Under a drone's engine, this part carries the winch, ties the landing gear's cross tubes to the frame and covers the top of the winch's housing, which is 234 mm wide and 140 mm long, with each corner cut off by 35 mm across and 20 mm along. From its centre, with x across and y along the aircraft, four engine struts stand on it with M4 threads at x ±93, y ±52; the winch's two side plates hang from M4 screws at x ±26, y ±30, two yokes on the cross tubes rest on it with M4 threads at x 0, y ±127 and ±153, and a cable with an M12 gland passes at x -98, y -26. The line can pull down with 700 N when it snags, the winch weighs 2.5 kg, and 150 are needed a year.

All neighbours meet one level plane, so a flat plate is enough. I cut it by laser from 2.66 mm 6061-T6, holes included, and anodise it.

The struts stand 186 mm apart and the winch pulls 26 mm from the middle, so each half of the load bends the plate over 67 mm. With 725 N in all, that is 24.3 N m. Counting only the middle's 146 mm of width, less two holes, the section has 162 mm³ and sees about 150 MPa, just over half of the alloy's yield.

The middle follows the housing's shape and overhangs it by 3 mm or more, so water drips past the joint. From it two tongues, narrowing to about 32 mm, reach 161 mm fore and aft to the yokes. Their roots have 20 mm radii, because landing loads turn the corner there. Screw holes are 4.5 mm, which lets struts and yokes find their places, and the gland gets 12.2 mm.

CAD program (build123d, mm):

```python
"""Deck."""

from build123d import *

def four(a, b):
    return [(a, b), (-a, b), (-a, -b), (a, -b)]


SIDES = (1, -1)
CLEAR = {2: 2.4, 3: 3.4, 4: 4.5, 5: 5.5, 6: 6.6, 8: 8.5}
LEG_Y = 140
YOKE_W = 36
YOKE_SCREW_Y = 13
DECK_T = 2.66
DECK_X = 120
DECK_Y = 73
TONGUE_HALF = 22
STRUT_Y = 52
STRUT_FOOT_X = 110
STRUT_FOOT_SCREW = STRUT_FOOT_X - 17
COVER_FACE = 82
COVER_FLANK = 50
CHEEK_X = 22
CHEEK_T = 7.94
CHEEK_SCREW_Y = 30
WINCH_LEAD = (-98, -26)
Z = Vector(0, 0, 1)


def eased(points):
    """The corners of a closed outline, each chamfer as two corners, with the radius that each is to get."""
    corners = []
    for before, point, after in zip([points[-1], *points], points, [*points[1:], points[0]]):
        here, ease = Vector(point[:2]), point[2] if len(point) > 2 else 0
        if ease > 0:
            corners += [(here + (Vector(other[:2]) - here).normalized() * ease, 0) for other in (before, after)]
        else:
            corners.append((here, -ease))
    return corners


def outline(points, plane=Plane.XY):
    """A face through (u, v), (u, v, chamfer) or (u, v, -radius)."""
    corners = eased(points)
    face = Face(Wire.make_polygon([corner for corner, _ in corners]))
    for corner, radius in corners:
        if radius:
            face = face.fillet_2d(radius, [face.vertices().sort_by_distance(corner)[0]])
    return plane * (face if face.normal_at().Z > 0 else -face)


def drill(d, mouths, way, depth):
    add([Solid.make_cylinder(d / 2, depth, Plane(mouth, z_dir=way)) for mouth in mouths], mode=Mode.SUBTRACT)


def at_z(spots, z):
    return [(x, y, z) for x, y in spots]


CHEEK_HOLES = four(CHEEK_X + CHEEK_T / 2, CHEEK_SCREW_Y)
DECK_HOLES = four(STRUT_FOOT_SCREW, STRUT_Y)
YOKE_HOLES = [(0, side * LEG_Y + s * YOKE_SCREW_Y) for side in SIDES for s in SIDES]

reach = LEG_Y + YOKE_W / 2 + 3
quarter = [(DECK_X, COVER_FLANK + 6, -6), (COVER_FACE + 4, DECK_Y, -6), (TONGUE_HALF + 14, DECK_Y, -20), (TONGUE_HALF - 6, reach, -6)]
half = quarter + [(-x, y, r) for x, y, r in quarter[::-1]]
with BuildPart() as part:
    extrude(outline([(s * x, s * y, r) for s in SIDES for x, y, r in half]), DECK_T)
    drill(CLEAR[4], at_z(CHEEK_HOLES + DECK_HOLES + YOKE_HOLES, 0), Z, DECK_T)
    drill(12.2, [(*WINCH_LEAD, 0)], Z, DECK_T)  # M12 gland

result = part.part
```
